Please design the bed of a small linear axis, 395 mm long. It bolts to a machine frame and carries a guide rail and an upright plate at each end. Heights are from its underside.

- Rail: 12 mm wide, foot at 19 mm, on the centreline. Sixteen M3 screws at 25 mm pitch, the first 10 mm from the motor end, reach 4.5 mm below the foot. The first holds a stop block, also 12 mm wide with its foot at 19 mm; the other fifteen hold the rail.
- Each end plate: two M5 screws at 10 mm height, 20 mm apart, reaching up to 12 mm in. Two 3 mm pins at 16.5 mm height, 27 mm apart, stand 4 mm out of the plate and must set it true to the rail.
- Frame: 6 mm slot nuts in two rows 20 mm apart below, and one row along each side at 10 mm height.

A stall loads each M5 screw with up to 3.3 kN. A carriage overhangs the rail on both sides, its underside at 22 mm height. Dry workshop, light oil. We need 1,000 a year and can pay for one dedicated tool.

The same slots run the whole length, so an extrusion die pays at 1,000 a year. Milling them from bar would cost time on every piece. I use 6063-T6 in a section 40 mm wide and 20 mm high.

Four slots, 6.2 mm wide at the mouth, take the nuts. Two 4.2 mm cores come out of the die at M5 tapping size, and each end is tapped 16 mm deep. Voids save metal, but the section stays solid round the dowels and 5.6 mm thick under the middle 9 mm of the rail, where its screws go.

An extruded face isn't true enough to guide the rail, so I mill a seat 12.05 mm wide and 1 mm deep. That leaves 4.6 mm of thread for the M3 screws, but only 1.4 mm of metal under the outer 1.5 mm of the rail on each side, where a void lies below. The 3.02 mm dowel holes are reamed from a jig sitting in this seat, so both plates follow the rail. Two shallow gutters beside the rail catch oil.

The part in CadQuery (millimetres):

```python
"""Base. Along x, about the middle of its underside."""

import math
import cadquery as cq

EDGE = 0.4  # chamfer at the mouth of a dowel hole
MOUTH = 0.2  # chamfer at the mouth of a screw hole
DRILL_POINT = 140
PITCH = {2.5: 0.45, 3: 0.5, 4: 0.7, 5: 0.8}
BASE_L = 395
BASE_W = 40
BASE_H = 20
BASE_CORNER = 1
BASE_FILLET = 0.4
GUTTER_PITCH = 30  # two oil gutters beside the rail
GUTTER_W = 2
GUTTER_DEEP = 0.8
CORE_PITCH = 20  # screw cores and bottom slots
SLOT_OPEN = 6.2
SLOT_LIP = 1.6
SLOT_W = 11
SLOT_DEEP = 6.1
SLOT_FLOOR = 5.6
TOP_WALL = 2.4
BED_WALL = 5.6  # under the rail, for its threads
BOTTOM_WALL = 2
KEEL_W = 5.4  # width of the middle void between the bottom slots
SEAT_W = 12.05  # milled seat of the rail
SEAT_DEEP = 1
SEAT_Z = BASE_H - SEAT_DEEP
FOOT_SCREW = 5  # plates to base
FOOT_TAP_DEEP = 16
DOWEL = 3  # two ISO 2338 m6 pins set each plate true to the rail's seat: pressed in the plate, sliding in the base
DOWEL_PITCH = 27
DOWEL_Z = 16.5
DOWEL_PLAY = 0.02
DOWEL_HOLE_DEEP = 5.5  # in the base
DOWEL_DRILL = 2.8
DOWEL_DRILL_DEEP = 6
DOWEL_WALL = 1.5  # between a dowel and the void beside it
RAIL_PITCH = 25
RAIL_HOLES = 16  # in the base; the first holds the stop block, the others the rail
RAIL_SCREW = 3


def tap_drill(thread):
    return round(thread - PITCH[thread], 2)


def point_length(d):
    return d / 2 / math.tan(math.radians(DRILL_POINT / 2))


def hole_form(*steps, mouth=0.0, point=False):
    """A stepped hole from z = 0 down. steps: (diameter, depth); it may have a chamfered mouth and end in the drill's point."""
    first = steps[0][0] / 2
    outline, top = [(0, 0), (first + mouth, 0)], mouth
    for d, depth in steps:
        outline += [(d / 2, -top)] * (top > 0) + [(d / 2, -depth)]
        top = depth
    outline.append((0, -top - point * point_length(steps[-1][0])))
    return cq.Workplane("XZ").polyline(outline).close().revolve(360, (0, 0), (0, 1)).val()


def base_profile():
    """The extruded profile, about the middle of its underside."""
    flank = SLOT_DEEP - (SLOT_W - SLOT_FLOOR) / 2
    core = CORE_PITCH / 2
    inner = core - (BASE_H / 2 - SLOT_DEEP)
    low, high, bed = (BASE_H - SLOT_FLOOR) / 2, (BASE_H + SLOT_FLOOR) / 2, BASE_H - BED_WALL

    def both_sides(half):
        return half + [(-x, y) for x, y in reversed(half)]

    room = [(SLOT_W / 2, flank), (SLOT_FLOOR / 2, SLOT_DEEP)]
    slot = both_sides([(SLOT_OPEN / 2, 0), (SLOT_OPEN / 2, SLOT_LIP), (SLOT_W / 2, SLOT_LIP), *room])
    near, far = core - SLOT_W / 2, (DOWEL_PITCH - DOWEL) / 2 - DOWEL_WALL
    top_void = [(near, BASE_H - flank), (core - SLOT_FLOOR / 2, BASE_H - SLOT_DEEP), (far, BASE_H - SLOT_DEEP), (far, BASE_H - TOP_WALL), (near, BASE_H - TOP_WALL)]
    middle_void = both_sides([(KEEL_W / 2, BOTTOM_WALL), (KEEL_W / 2, low - inner + KEEL_W / 2), (inner, low), (inner, high), (inner - bed + high, bed)])
    gutter_r = (GUTTER_W**2 / 4 + GUTTER_DEEP**2) / (2 * GUTTER_DEEP)

    voids = [middle_void]
    for side in (-1, 1):
        voids.append([(x + side * core, y) for x, y in slot])
        voids.append([(side * (BASE_W / 2 - y), BASE_H / 2 + x) for x, y in slot])
        voids.append([(side * x, y) for x, y in top_void])

    start = (-BASE_L / 2, 0, 0)
    profile = cq.Workplane("YZ", origin=start).center(0, BASE_H / 2).rect(BASE_W, BASE_H).extrude(BASE_L)
    for void in voids:
        profile = profile.cut(cq.Workplane("YZ", origin=start).polyline(void).close().extrude(BASE_L))
    corners = "((<Y or >Y) and (<Z or >Z))"
    profile = profile.edges(f"|X and (not {corners})").fillet(BASE_FILLET)
    profile = profile.edges(f"|X and {corners}").fillet(BASE_CORNER)

    gutters = (
        cq.Workplane("YZ", origin=start)
        .center(0, BASE_H - GUTTER_DEEP + gutter_r)
        .rarray(GUTTER_PITCH, 1, 2, 1)
        .circle(gutter_r)
        .extrude(BASE_L)
    )
    cores = (
        cq.Workplane("YZ", origin=start)
        .center(0, BASE_H / 2)
        .rarray(CORE_PITCH, 1, 2, 1)
        .circle(tap_drill(FOOT_SCREW) / 2)
        .extrude(BASE_L)
    )
    return profile.cut(gutters).cut(cores)


rail_hole = hole_form((RAIL_SCREW, BED_WALL - SEAT_DEEP), mouth=MOUTH)
end_hole = hole_form((FOOT_SCREW, FOOT_TAP_DEEP), mouth=MOUTH)
dowel_hole = hole_form((DOWEL + DOWEL_PLAY, DOWEL_HOLE_DEEP), (DOWEL_DRILL, DOWEL_DRILL_DEEP), mouth=EDGE, point=True)

# rail seat
seat = cq.Workplane("XY", origin=(0, 0, SEAT_Z)).box(BASE_L, SEAT_W, SEAT_DEEP, centered=(True, True, False))
base = base_profile().cut(seat)
base = base.cut(
    cq.Workplane("XY", origin=(0, 0, SEAT_Z))
    .rarray(RAIL_PITCH, 1, RAIL_HOLES, 1)
    .eachpoint(lambda loc: rail_hole.moved(loc), True)
)
for end in (-1, 1):  # each end is tapped and reamed for its plate
    base = base.cut(
        cq.Workplane(cq.Plane((end * BASE_L / 2, 0, BASE_H / 2), (0, 1, 0), (end, 0, 0)))
        .rarray(CORE_PITCH, 1, 2, 1)
        .eachpoint(lambda loc: end_hole.moved(loc), True)
    )
    base = base.cut(
        cq.Workplane(cq.Plane((end * BASE_L / 2, 0, DOWEL_Z), (0, 1, 0), (end, 0, 0)))
        .rarray(DOWEL_PITCH, 1, 2, 1)
        .eachpoint(lambda loc: dowel_hole.moved(loc), True)
    )

result = base
```
